- Keeps a strapped battery from rattling when a wheeled medical frame crosses a door sill.
- The battery weighs 960 g. Its face has a recess for the strap, 30.4 mm wide, 70 mm long and 4 mm deep.
- The steel strap is 30 mm wide. Once screwed down, its inner face stands 2 mm above the recess floor. At both ends of the recess it bends down round the battery.
- The part fills that 2 mm gap and must stay put while the strap is fitted.
- Dry, inside a housing, with mild warmth from the battery.
- 120 a year.

A rigid packer would need the battery and strap to match exactly, so the gap calls for something soft. I use 3 mm self-adhesive foam. The strap squeezes it by a third of its thickness, to 2 mm, which keeps a steady pressure on the battery and takes up small errors in the folded strap.

The pad is 28 x 60 mm. That is 1 mm narrower than the strap on each side, so no foam shows or catches. It also ends 5 mm short of the recess at both ends, clear of the strap's bends. The corners are rounded to 3 mm, so they don't peel. The adhesive holds the pad to the battery while the strap goes over it. It is simply cut from sheet.

The model, in CadQuery:

```python
"""Battery pad. Drawn free; the strap squeezes it by a third.

The origin is in the middle of the battery's face opposite the recess; X points toward the strap, and the recess floor is at X = 36.
"""

import cadquery as cq

BATTERY_WAIST = 36
BATTERY_PAD = (3, 28, 60)

result = (
    cq.Workplane("YZ")
    .workplane(offset=BATTERY_WAIST)
    .rect(*BATTERY_PAD[1:])
    .extrude(BATTERY_PAD[0])
    .edges("|X")
    .fillet(3)
)
```
